Needed at 400 a year, this stationary ring is the last barrier between thrown coolant and the ball bearings of a 22,000 rpm grinding spindle. It sits in a bore of 55.004 mm at one end of the spindle and 55.015 mm at the other. Take the bearing's face as zero: the outer ring there is 55 mm outside and 46 mm inside, and the inner ring, 38 mm outside, turns flush with it. A 37 mm hub turns through the ring, and a 46 mm flange spins 7 mm from the bearing. At the front, a cover's spigot, 51 mm inside, clamps the ring against the outer ring; at the rear the ring must stay put by itself, 1 mm off a bearing that slides. Coolant must not creep round its outside.

One shape serves both ends if it can be clamped at the front and stay by friction at the rear. A 5 mm thickness leaves 2 mm to the spinning flange when clamped and 1 mm when set off the bearing.

The 37.5 mm bore gives the hub a 0.25 mm radial gap: narrow to liquid, yet safe with the ring's slight looseness in its seat. On the bearing side the face is cut back 1 mm inside 47 mm diameter, so only the rim touches the outer ring and the turning inner ring runs free.

A groove 2.1 mm wide with a 52.7 mm floor holds a 52 × 1.5 O-ring. It is squeezed about 23%, which seals the outside and grips the rear seat. C45 tube is turned, grooved and bored in one chucking, parted, then ground parallel, because the front ring passes on the clamping force.

The part in build123d (millimetres):

```python
"""Labyrinth ring."""

from build123d import *

EDGE = 0.5  # chamfer on edges that are handled
BEARING_D = 55
RING_D, RIM_BORE, RIM_H = BEARING_D - 0.05, 47, 1
LABYRINTH_L = 5
GLAND_W, GLAND_D = 2.1, 52.7  # groove for the 52 x 1.5 O-ring, squeezes its cord by 23%
HUB_D = 37
INNER_GAP = 0.25
LABYRINTH_BORE = HUB_D + 2 * INNER_GAP
GLAND_AT = (LABYRINTH_L - GLAND_W) / 2


def section(*corners):
    """Half section through the axis, from (diameter, z) corners."""
    with BuildSketch(Plane.XZ, mode=Mode.PRIVATE) as half:
        Polygon(*[(d / 2, z) for d, z in corners], align=None)
    return half.sketch


def band(outer, inner, z0, z1):
    """Half section of a ring or a groove."""
    return section((inner, z0), (outer, z0), (outer, z1), (inner, z1))


def rims(piece, *corners):
    """The circular edges at (diameter, z) corners."""
    circles = piece.edges().filter_by(GeomType.CIRCLE)
    return [e for e in circles for d, z in corners if abs(2 * e.radius - d) < 1e-3 and (e.arc_center - Vector(0, 0, z)).length < 1e-3]


with BuildPart() as ring:
    revolve(band(RING_D, LABYRINTH_BORE, 0, LABYRINTH_L), Axis.Z)
    revolve(band(RIM_BORE, 0, 0, RIM_H), Axis.Z, mode=Mode.SUBTRACT)
    revolve(band(RING_D, GLAND_D, GLAND_AT, GLAND_AT + GLAND_W), Axis.Z, mode=Mode.SUBTRACT)
    chamfer(rims(ring, (RING_D, 0)), EDGE)

result = ring.part
```
